Each side of a competition robot must show the team's number, so we need two of these a year. The number wants a clear flat area of at least 160 x 60 mm. The piece hangs between two 98 mm wheels whose axles are 49 mm above the floor and 170 mm either side of the middle. A cover's underside is 100.2 mm above the floor. Two stays end in M5 threads, 95 mm either side of the middle and 90.2 mm up. Nothing, screw heads included, may stand more than 7.5 mm out from the stays' ends. Foam rings 19 mm thick lie on the floor and should pass underneath. Expect knocks from other robots.

The 7.5 mm of depth sets the thickness. An M5 button head takes 2.75 mm, so a 4 mm plate leaves 0.75 mm. I rout it from black ABS sheet, which takes knocks and gives pale numerals contrast.

It is 228 mm long. At axle height the tyres are 242 mm apart, so 7 mm stays free at each end. The top edge meets the cover, and the bottom edge is 32 mm above the floor, 13 mm over a lying ring. That makes it 68 mm high.

Two 5.5 mm holes match the stays. Between the screw heads, 180 x 68 mm stays clear for the number. The lower corners have an 8 mm radius so they don't snag.

The part in build123d (millimetres):

```python
"""Number plate."""

import math
from build123d import *

CUT = Mode.SUBTRACT
CLEAR = {3: 3.4, 4: 4.5, 5: 5.5, 2.9: 3.4, 3.5: 4}  # clearance holes
RAIL_H = 76.2
RAIL_Z = 24
RAIL_TOP = RAIL_Z + RAIL_H
SLOT = 20
SILL_STAYS = [(y, RAIL_TOP - SLOT / 2) for y in (-95, 95)]
NUMBER_L, NUMBER_Z, NUMBER_T, NUMBER_R = 228, 32, 4, 8


def holes(d, centres):
    with Locations(*centres):
        Circle(d / 2, mode=CUT)


def rounded(corners):
    """A face through corners (x, y) or (x, y, radius)."""
    points, ends, edges = [Vector(*c[:2]) for c in corners], [], []
    for k, (corner, point) in enumerate(zip(corners, points)):
        back, on = (points[k - 1] - point).normalized(), (points[(k + 1) % len(points)] - point).normalized()
        radius, half = corner[2] if len(corner) > 2 else 0, math.acos(back.dot(on)) / 2
        ends.append((point + back * radius / math.tan(half), point + on * radius / math.tan(half)))
        if radius:
            edges.append(Edge.make_three_point_arc(ends[k][0], point + (back + on).normalized() * radius * (1 / math.sin(half) - 1), ends[k][1]))
    edges += [Edge.make_line(ends[k - 1][1], ends[k][0]) for k in range(len(ends))]
    return upward(Face(Wire(edges)))


def upward(face):
    return face if face.normal_at().Z > 0 else -face


with BuildPart() as plate:
    with BuildSketch():
        add(rounded([(-NUMBER_L / 2, NUMBER_Z, NUMBER_R), (NUMBER_L / 2, NUMBER_Z, NUMBER_R), (NUMBER_L / 2, RAIL_TOP, 2), (-NUMBER_L / 2, RAIL_TOP, 2)]))
        holes(CLEAR[5], SILL_STAYS)
    extrude(amount=NUMBER_T)

result = plate.part
```
